Needed: the outer side wall of a round electric oven's base, 50,000 a year.

Heights are from the upper face of the bottom pan, angles from the oven's right-hand side, with the back at 90 degrees.

- It stands on the pan, inside a lip of 170.2 mm inner radius. The reflector's rim rests on it at 48.1 mm height and covers radii 166 to 170 mm.
- Four struts, 16 mm wide, are fixed inside it at 45, 135, 225 and 315 degrees.
- Switch: 20.2 mm round cut-out with a 2.2 mm key, at 173 degrees, 16.2 mm high. Lamp: 10.2 mm, at 164 degrees, same height.
- Cord grommet: 10 mm, at 84 degrees, 21.2 mm high.
- M3 screws at 106 degrees, 12.2 and 30.2 mm high, and at 121 degrees, 21.2 mm high.
- A 3 mm rivet at 148 degrees, 31.2 mm high.
- It carries about 40 N from above, reaches 95 °C and is in full view.

The load is trivial for a closed hoop, so the wall can be thin and the work goes into making it cheaply. A drawn cup would need a large die and waste its whole bottom. A strip of 0.6 mm DC01 steel, about 1.06 m long, is pierced flat, rolled and seam-welded. Powder coat follows once the struts are welded in.

That route asks for a plain cylinder with no flanges. The outer radius is 168.5 mm, which leaves 1.7 mm inside the pan's lip and puts the upper edge under the reflector's rim. The height is 48.1 mm, so pan and rim both bear on cut edges that they also hide.

All openings are round and made before rolling. Only the switch's hole has a keyway, so that the switch cannot turn. Screw holes are 3.4 mm and the rivet hole is 3.2 mm. The seam goes at the back, near the cord.

The model, in FreeCAD:

```python
"""Shell, in its place in the oven: Z = 0 is the table, 20.8 mm (pan_z) below the pan's upper face."""

import FreeCAD as App
import Part
from FreeCAD import Vector

foot_h = 20
pan_t = 0.8
shell_r = 168.5
shell_t = 0.6
rim_z = 69.5
reflector_t = 0.6
pan_z = foot_h + pan_t
shell_h = rim_z - reflector_t - pan_z
rivet_clear = 3.2
m3_clear = 3.4
cord_turn = 84
cord_z = 42
clamp_screw_y = 9
switch_d, switch_key, lamp_d, grommet_d, panel_z = 20.2, 2.2, 10.2, 10, 37  # standard round panel cut-outs


def on_shell(angle, z):
    """A place on the shell's outer face, with Z pointing outward."""
    turn = App.Placement(Vector(0, 0, 0), App.Rotation(Vector(0, 0, 1), angle))
    return turn * App.Placement(Vector(shell_r, 0, z), App.Rotation(Vector(0, 1, 0), 90))


switch_turn, lamp_turn, clamp_turn, block_turn, lead_clip_turn, lead_clip_z = 173, 164, 106, 121, 148, 52
switch_at = on_shell(switch_turn, panel_z)
wiring_screws = [(clamp_turn, cord_z - clamp_screw_y), (clamp_turn, cord_z + clamp_screw_y), (block_turn, cord_z)]
shell_holes = [(switch_turn, panel_z, switch_d), (lamp_turn, panel_z, lamp_d), (cord_turn, cord_z, grommet_d),
               *((turn, z, m3_clear) for turn, z in wiring_screws), (lead_clip_turn, lead_clip_z, rivet_clear)]

shell = Part.makeCylinder(shell_r, shell_h, Vector(0, 0, pan_z)).cut(
    Part.makeCylinder(shell_r - shell_t, shell_h, Vector(0, 0, pan_z))
)
for turn, z, d in shell_holes:
    hole = Part.makeCylinder(d / 2, 6, Vector(0, 0, -3))
    hole.Placement = on_shell(turn, z)
    shell = shell.cut(hole)

# keyway, so that the switch cannot turn
keyway = Part.makeBox(switch_key, switch_key, 6, Vector(-switch_key / 2, (switch_d - switch_key) / 2, -3))
keyway.Placement = switch_at
shell = shell.cut(keyway)

result = shell
Part.show(result)
```
